This link joins the shoulder and elbow of a 6 kg welding robot, 1,500 a year. Both reducers turn their output faces to the right, in one plane; the link lies mostly to the right of it. The shoulder output is 140 mm across with six M14 threads on a 72 circle. The elbow output, 570 mm above, is 105 across with six M10 on 54. Peak torques are 1,029 and 412 N m, and the forearm's weight acts about 100 mm to the link's left.

Three stop pins with shanks 32 mm thick and 52 long enter from the left, 4 mm left of the plane. From the shoulder axis (forward, up) they stand at (−82, 78), (−43, 104) and (−46, 491). Struck at full speed, a pin takes up to 75 kN. A buffer on the forearm strikes the link at (18, 483), 21 mm left of the plane. A cable cover on the right needs four M4 threads on 82 x 200 about (−66, 290), and a warning plate on the left four M3 on 90 x 116 about (−64, 290). Pins of 6 mm enter from the left at (0, 104) and (0, 487) to set the joints' zeros. Each reducer is greased from the right, through an M6 nipple on its axis. Weight loads the shoulder motor.

Weight and stiffness rule here, so I choose a hollow A356 casting, tempered to T6. It is 62 mm thick and about 168 wide at the middle, with flat walls of 14 and 16 mm. The shoulder's peak gives only about 5 MPa there. A pin struck at full speed turns the link with up to 75 x 0.113 = 8.5 kN m, which is under 40 MPa there; A356-T6 yields at about 165. The pin's long socket holds to about 145 kN. The box section is for the twist from the forearm hanging to one side.

The rear edge bows out. A straight edge between the hubs would pass 94 mm behind the axis at the first pin, whose socket reaches 98. The hollow runs from 135 to 455 mm, clear of all three sockets. A 12 mm hole behind each lets a bent pin be driven out.

Both reducer seats and the sockets open to the same side, so one set-up cuts them and keeps the axes parallel. Round pockets from the right leave 28 mm under the screws. A cast lug 26 mm high meets the buffer. Sand casting with a core suits 1,500 a year.

The part in CadQuery (millimetres):

```python
"""Upper arm. X looks forward, Y left and Z up from the shoulder axis; the reducers' output plane lies at y = -76."""

import math
import cadquery as cq


def facing(normal, across):
    return lambda x=0, y=0, z=0: cq.Plane((x, y, z), across, normal)


left, right = facing((0, 1, 0), (1, 0, 0)), facing((0, -1, 0), (1, 0, 0))


def polar(r, angle):
    return r * math.cos(math.radians(angle)), r * math.sin(math.radians(angle))


def ring(circle, count, first=0):
    return [polar(circle / 2, first + 360 * k / count) for k in range(count)]


def grid(us, vs):
    return [(u, v) for u in us for v in vs]


def corners(u, v):
    return grid((-u / 2, u / 2), (-v / 2, v / 2))


def on(face, u=0, v=0, w=0):
    """A face moved along itself and lifted."""
    return cq.Plane(face.toWorldCoords((u, v, w)), face.xDir, face.zDir)


PITCH = {3: 0.5, 4: 0.7, 5: 0.8, 6: 1, 8: 1.25, 10: 1.5, 12: 1.75, 14: 2, 16: 2}  # ISO 261
CLEAR = {3: 3.4, 4: 4.5, 5: 5.5, 6: 6.6, 8: 9, 10: 11, 12: 13.5, 14: 15.5, 16: 18}  # ISO 273
DRAFT = 1.2
LEAD_IN = 0.5
SPOT = 2  # depth of a spot face in a casting
UPPER_ARM = 570
OUTPUT_Y = -76
SHOULDER_OUTPUT_D, ELBOW_OUTPUT_D = 140, 105
STOP_SHANK, STOP_SOCKET, STOP_DRIFT = 32, 52, 12  # a hole behind the socket lets the air out and a drift in
LUG_HEIGHT = 26
ZERO_RADII, ZERO_PIN = (104, 83), 6  # from the shoulder and elbow axes to a blind hole each; a pin that enters it from the left sets that joint's zero
ARM_INNER, ARM_PARTING, ARM_OUTER = -72, -82, -134
ARM_HUBS, ARM_BACK, ARM_BELLY = (97, 74), 760, 560  # radii of the two ends and of the two long edges
ARM_WALL, ARM_HOLLOW = 14, (135, 455)
ARM_POCKET = -106
ARM_POCKETS = [(0, 128), (UPPER_ARM, 92)]
PLATE_PAD, GAUGE_PADS, GAUGE_PAD = (-64, 290, 104, 154), [(-5, 125), (-5, 458)], (50, 20)
SHOULDER_OUTPUT = right(0, OUTPUT_Y, 0)
ELBOW_OUTPUT = right(0, OUTPUT_Y, UPPER_ARM)
ARM_FACE = left(y=ARM_INNER)
PAD_FACE, ARM_PADS = on(ARM_FACE, w=2), [PLATE_PAD, *(place + GAUGE_PAD for place in GAUGE_PADS)]
SIGN = on(PAD_FACE, PLATE_PAD[0], -PLATE_PAD[1])
DRESS_HOLES = [(-135, -252), (-84, -435), (-88, -143)]
TIE_HOLES = [(-106, -58), (-53, -147), (-53, -434)]
ELBOW_LUG = (77, 97, 253, 282)  # inner and outer radius, first and last angle; its buffer alone takes the forearm's 31 J
SHOULDER_PIN, FORWARD_PIN, ELBOW_PIN = (113, 136.5), (113, 112.5), (91, 240)  # radius and angle
DUCT = right(-66, ARM_OUTER, 290)
ARM_WINDOWS, ARM_WINDOW = [(0, -70), (0, 70)], (44, 70)


def disc(d):
    return lambda inset: cq.Workplane().circle(d / 2 - inset)


def oblong(width, height, radius):
    return lambda inset: cq.Workplane().rect(width - 2 * radius, height - 2 * radius).offset2D(radius - inset)


def sector(inner, outer, first, last, corner=2):
    """A piece of a ring between two angles."""
    a, b, middle = inner + corner, outer - corner, (first + last) / 2
    turn_a, turn_b = (math.degrees(math.asin(corner / r)) for r in (a, b))
    return lambda inset: (
        cq.Workplane()
        .moveTo(*polar(a, first + turn_a))
        .lineTo(*polar(b, first + turn_b))
        .threePointArc(polar(b, middle), polar(b, last - turn_b))
        .lineTo(*polar(a, last - turn_a))
        .threePointArc(polar(a, middle), polar(a, first + turn_a))
        .close()
        .offset2D(corner - inset)
    )


def arm_outline(inset=0, face="XY"):
    """Two hubs joined by a convex back and a hollow belly, all tangent."""
    hubs = [cq.Vector(0, 0), cq.Vector(0, UPPER_ARM)]

    def touching(radius):
        a, b = (abs(radius - hub) for hub in ARM_HUBS)
        z = (a * a - b * b + UPPER_ARM ** 2) / (2 * UPPER_ARM)
        centre = cq.Vector(math.sqrt(a * a - z * z), z)
        reach = abs(radius - inset)
        return [centre + (hubs[0] - centre).normalized() * reach, centre - cq.Vector(reach, 0), centre + (hubs[1] - centre).normalized() * reach]

    back, belly = touching(ARM_BACK), touching(-ARM_BELLY)
    return (
        cq.Workplane(face)
        .moveTo(back[0].x, back[0].y)
        .threePointArc(back[1], back[2])
        .threePointArc((0, UPPER_ARM + ARM_HUBS[1] - inset), belly[2])
        .threePointArc(belly[1], belly[0])
        .threePointArc((0, inset - ARM_HUBS[0]), back[0])
        .close()
    )


def boss(face, section, height, edge=0, taper=DRAFT):
    """A drafted solid on a face with its far edge rounded; section gives its outline for an inset, a negative height goes behind the face."""
    inset = abs(height) * math.tan(math.radians(taper))
    far = section(inset).val().moved(cq.Location((0, 0, height)))
    part = cq.Workplane(obj=cq.Solid.makeLoft([section(0).val(), far], True))
    if edge:
        part = part.faces(">Z" if height > 0 else "<Z").edges().fillet(edge)
    return part.val().moved(cq.Location(face))


def bore(x, z, d, depth):
    """A fitted bore with a lead-in that goes down from the arm's inner face."""
    return (
        cq.Workplane("XY", origin=(x, ARM_INNER, z))
        .polyline([(0, 0), (d / 2 + LEAD_IN, 0), (d / 2, -LEAD_IN), (d / 2, -depth), (0, -depth)])
        .close()
        .revolve(360, (0, 0, 0), (0, 1, 0))
    )


# Holes that go down from a face: (face, points, diameter, depth)


def tap_drill(m):
    return round(m - PITCH[m] + 0.01, 1)


def tapped(face, points, m, depth):
    return [(face, points, m, depth), (face, points, tap_drill(m), depth + 3 * PITCH[m])]


def reamed(face, points, d, depth):
    return [(face, points, d, depth), (face, points, d - 0.2, depth + 0.5)]


def bolted(face, points, m, grip):
    """Clearance holes with spot faces for washers, a grip above the face that the screws go into."""
    return [(on(face, w=grip), points, CLEAR[m], grip), (on(face, w=grip + SPOT), points, 2 * m + 2, SPOT)]


ARM_STOPS = [(x, z + hub) for (x, z), hub in ((polar(*SHOULDER_PIN), 0), (polar(*ELBOW_PIN), UPPER_ARM), (polar(*FORWARD_PIN), 0))]
ARM_SOCKETS = [(x, z, STOP_SHANK, STOP_SOCKET) for x, z in ARM_STOPS]
ARM_SEATS = [(0, 0, SHOULDER_OUTPUT_D, ARM_INNER - OUTPUT_Y), (0, UPPER_ARM, ELBOW_OUTPUT_D, ARM_INNER - OUTPUT_Y)]
ARM_GREASE, GREASE_POINTS = right(y=ARM_POCKET + 2), [(0, 0), (0, UPPER_ARM)]
ARM_HOLES = [
    *bolted(SHOULDER_OUTPUT, ring(72, 6), 14, 28),
    *bolted(ELBOW_OUTPUT, ring(54, 6), 10, 28),
    *tapped(ARM_FACE, DRESS_HOLES, 8, 8),
    *tapped(ARM_FACE, TIE_HOLES, 4, 6),
    (right(y=ARM_OUTER), ARM_STOPS, STOP_DRIFT, ARM_INNER - ARM_OUTER - STOP_SOCKET),
    (DUCT, corners(82, 200), 4, ARM_WALL),
    (right(y=ARM_POCKET), GREASE_POINTS, 15, 2),
    (ARM_GREASE, GREASE_POINTS, tap_drill(6), 28),
    *tapped(ARM_GREASE, GREASE_POINTS, 6, 8),
    *reamed(ARM_FACE, [(0, -ZERO_RADII[0])], ZERO_PIN, 10),
    *reamed(on(ARM_FACE, w=LUG_HEIGHT), [(0, ZERO_RADII[1] - UPPER_ARM)], ZERO_PIN, 10),
    *tapped(PAD_FACE, [(x + u, -z) for x, z in GAUGE_PADS for u in (-15, 15)], 6, 8),
    *reamed(PAD_FACE, [(x - 6, -z) for x, z in GAUGE_PADS], 5, 8),
    *tapped(SIGN, corners(90, 116), 3, 6),
    (ARM_FACE, DRESS_HOLES[1:], tap_drill(8), ARM_INNER - ARM_OUTER),  # two of them run through, to screw the casting down for milling
]


def arm_skin():
    parting = right(y=ARM_PARTING)
    arm = cq.Workplane(obj=boss(parting, arm_outline, ARM_PARTING - ARM_INNER, 5))
    arm = arm.union(boss(parting, arm_outline, ARM_PARTING - ARM_OUTER, 22))
    for z, d in ARM_POCKETS:
        arm = arm.cut(boss(right(0, ARM_OUTER, z), disc(d), ARM_OUTER - ARM_POCKET, 4, 8))
    for x, z, width, height in ARM_PADS:
        arm = arm.union(boss(left(x, ARM_INNER, z), oblong(width + 4, height + 4, 7), 2, taper=40))
    return arm.union(boss(right(0, ARM_INNER, UPPER_ARM), sector(*ELBOW_LUG), -LUG_HEIGHT, 1))


def arm_room():
    low, high = ARM_HOLLOW
    windows = cq.Workplane(DUCT).pushPoints(ARM_WINDOWS).slot2D(ARM_WINDOW[1], ARM_WINDOW[0], 90).extrude(-ARM_WALL - 4)
    return (
        arm_outline(ARM_WALL + 8, right(y=ARM_INNER - ARM_WALL - 2))
        .extrude(ARM_INNER - ARM_OUTER - 2 * ARM_WALL - 2)
        .intersect(cq.Workplane(right(z=(low + high) / 2)).rect(400, high - low).extrude(200))
        .edges()
        .fillet(8)
        .union(windows)
    )


arm = arm_skin().cut(arm_room())
for seat in ARM_SEATS + ARM_SOCKETS:
    arm = arm.cut(bore(*seat))
for face, points, d, depth in ARM_HOLES:
    arm = arm.cut(cq.Workplane(face).pushPoints(points).circle(d / 2).extrude(-depth), clean=False)

result = arm
```
